Design the middle body of a 60 mm servo motor. It holds the stator, takes its heat away and joins the two end shields. Measure z from its rear end; the shields' faces are 55 mm apart.

- Stator: steel ring 56.08 ±0.015 outside, 38 long, front face at z = 47. Its back has notches 2.1 wide with floors 26.55 from the axis; one faces −x. It must never turn under 3.05 N m.
- Front shield: spigot 54.97 × 3. Rear shield: spigot 55.97 × 3. Both carry O-rings.
- Four M3 tie screws run through at (±17.2, ±26.7).
- Four M5 mounting screws on a 70 circle are driven from behind past the corners; heads 8.5.
- A nameplate, 26.5 × 19.5, covers the −x side round z = 27.

The body stays within 60 square. It passes 57 W and reaches about 95 °C in a wet workshop. Yearly need: 12,000.

The outside is the same from end to end, so I saw it from a 6063-T6 extrusion. The section brings the corner channels and the four 3.4 mm tie-screw holes with it. It is 59.6 across the flats. The channel walls stand 20.2 from the middle planes, which leaves the M5 heads 0.3 mm.

The bore is turned in one chucking. The stator's seat is 56 JS7, 0.08 tight, and the housing is shrunk on. At 95 °C aluminium outgrows steel by 11.4e-6 × 56 × 75 = 0.048 mm, and the loosest pair starts with only 0.05. So a reamed 1.98 hole at z = 27 takes a 2 mm dowel into the notch, hidden under the nameplate.

Ahead of z = 47 the bore drops to 55 H7. That makes a 0.5 mm shoulder for the stator and the front shield's register. A relief 0.2 deep in the corner lets the stack seat fully. At the flats, 1.8 mm of wall is left round the stator; the thinnest wall, beside the tie-screw holes, is 1.3 mm. The outside is painted.

The part in CadQuery (millimetres):

```python
"""Housing."""

import cadquery as cq

BODY = 59.6
CHANNEL = 20.2  # from the middle planes to the walls of the corner channels
CHANNEL_R = 4.5
BODY_EDGE_R = 2
FRONT_L = 12
HOUSING_L = 55
HOUSING_Z = -FRONT_L - HOUSING_L
TIE_X, TIE_Y = 17.2, 26.7
THREADS = {2: (0.4, 1.6, 2.4), 3: (0.5, 2.5, 3.4), 4: (0.7, 3.3, 4.5)}
DOWEL_HOLE = 1.98
STATOR_DOWEL_L = 3
REGISTER_D = 55
CORE_D = 56
RELIEF_W, RELIEF_DEPTH = 0.9, 0.2  # lets the stack seat on its shoulder
STACK_FRONT_Z = -20
NAMEPLATE_Z = -40


def make_body():
    """The body's square with its four corner channels."""
    inner = CHANNEL + 1
    return (
        cq.Workplane("XY")
        .rect(BODY, 2 * CHANNEL)
        .extrude(HOUSING_L)
        .union(cq.Workplane("XY").rect(2 * CHANNEL, BODY).extrude(HOUSING_L))
        .edges("|Z and (>X or <X or >Y or <Y)")
        .fillet(BODY_EDGE_R)
        .edges("|Z")
        .edges(cq.selectors.BoxSelector((-inner, -inner, 0), (inner, inner, HOUSING_L)))
        .fillet(CHANNEL_R)
    )


def housing_bore():
    """The turned bore from the rear end to the front: the stator's seat, its shoulder and the front register."""
    seat, register, shoulder = CORE_D / 2, REGISTER_D / 2, STACK_FRONT_Z - HOUSING_Z
    return [(seat + 0.4, 0), (seat, 0.4), (seat, shoulder), (register, shoulder), (register, HOUSING_L - 0.4), (register + 0.4, HOUSING_L)]


def make_housing():
    bore = (
        cq.Workplane("XZ")
        .polyline([(0, 0), *housing_bore(), (0, HOUSING_L)])
        .close()
        .revolve(360, (0, 0, 0), (0, 1, 0))
    )
    relief = (
        cq.Workplane("XY", origin=(0, 0, STACK_FRONT_Z - HOUSING_Z))
        .circle(CORE_D / 2 + RELIEF_DEPTH)
        .extrude(-RELIEF_W)
    )
    # for the dowel that clocks the stator
    dowel_hole = (
        cq.Workplane("YZ", origin=(-BODY / 2, 0, NAMEPLATE_Z - HOUSING_Z))
        .circle(DOWEL_HOLE / 2)
        .extrude(STATOR_DOWEL_L)
    )
    return (
        make_body()
        .faces(">Z")
        .workplane(origin=(0, 0, 0))
        .rarray(2 * TIE_X, 2 * TIE_Y, 2, 2)
        .hole(THREADS[3][2])
        .cut(bore)
        .cut(relief)
        .cut(dowel_hole)
    )


result = make_housing()
```
